This post holds one end of the motor's mounting plate in a rebar bender, and takes the thrust of two M10 screws that push the motor along the plate to tension its belts. It stands between the level flanges of two back rails, 595 mm apart, and against the inner faces of their upright flanges; measured from those faces and from the lower flange, the 8 mm plate butts square on its side from 17 to 25 mm out and from 138 to 348 mm up, while the screws cross that side at right angles 34 mm out, 173 and 313 mm up, and press on the motor's 14 mm thick feet. At a stall the belts pull the motor toward the post with about 1,100 N (40.4 N m / 45 mm × 1.5 for the slack side × 0.8 for their angle); the place is dusty and damp, and 600 posts are needed a year.

The post has to meet the rails on one side and the plate and screws on another at right angles to it. An equal angle does both: one flange lies flat against the rails, the other stands square to the screws. It is S235, sawn to 595 mm to fit between the rails' flanges, bevelled, drilled and painted. The rails are rolled angles with root radii of 6 mm (upper) and 7 mm (lower). Square ends would run into them and hold the post up to 7 mm off the upright flanges, so both ends have a bevel of 7 mm at 45° along the edge that lies against the rails. It cuts right through the 5 mm flange there; the other flange still meets the rails' level flanges, from 7 mm out.

The size follows from the screws. Their 11 mm holes sit 34 mm from the heel, so a 45 mm flange leaves 5.5 mm of metal outside them; a 40 mm one would leave 0.5 mm.

Each screw runs in an M10 nut welded to the side facing the motor, so the thrust presses the nut onto the flange. A nut 17 mm across flats takes 8.5 mm of the 9 mm between screw and plate. That short distance is also the lever on which the screws bend the 5 mm flange, because the plate holds it at both heights.

CAD program (build123d, mm):

```python
"""Motor post. Stands between the back rails; the screws that tension the belts run in nuts welded to it"""

from build123d import *

CLEAR = {4: 4.5, 6: 6.6, 8: 9, 10: 11, 12: 13.5}  # ISO 273
TABLE_T = 10
TABLE_TOP = 720
FRAME_Y = 330
FRAME_BOTTOM, FRAME_TOP = 105, TABLE_TOP - TABLE_T
MOTOR_POST = 45
POST_BEVEL = 7  # clears the root radii of the rolled rails, 6 and 7
ANGLE_T = 5
PULLEY_TOP = 220
MOTOR_Y = 200
MOTOR_HEIGHT = 100
MOTOR_HOLES = [(x, z) for x in (-80, 80) for z in (63, 203)]
JACK_OFF = 9
JACK_Y = MOTOR_Y + MOTOR_HEIGHT - JACK_OFF
JACK_Z = sorted({PULLEY_TOP + z for _, z in MOTOR_HOLES})


def angle_section(size, plane=Plane.XY):
    """Rolled equal angle with its heel at the origin, without the radii of root and toes"""
    with BuildSketch(plane) as section:
        Polygon((0, 0), (size, 0), (size, ANGLE_T), (ANGLE_T, ANGLE_T), (ANGLE_T, size), (0, size), align=None)
    return section.sketch


foot = FRAME_BOTTOM + ANGLE_T
with BuildPart() as post:
    extrude(angle_section(MOTOR_POST), FRAME_TOP - ANGLE_T - foot)
    with BuildSketch(Plane.YZ), Locations((0, 0), (0, FRAME_TOP - ANGLE_T - foot)):  # the edge at the rails, at both ends
        RegularPolygon(POST_BEVEL, 4)
    extrude(amount=MOTOR_POST, mode=Mode.SUBTRACT)
    with Locations(Plane.YZ), Locations(*[(FRAME_Y - ANGLE_T - JACK_Y, z - foot) for z in JACK_Z]):
        Hole(CLEAR[10] / 2)

result = post.part
```
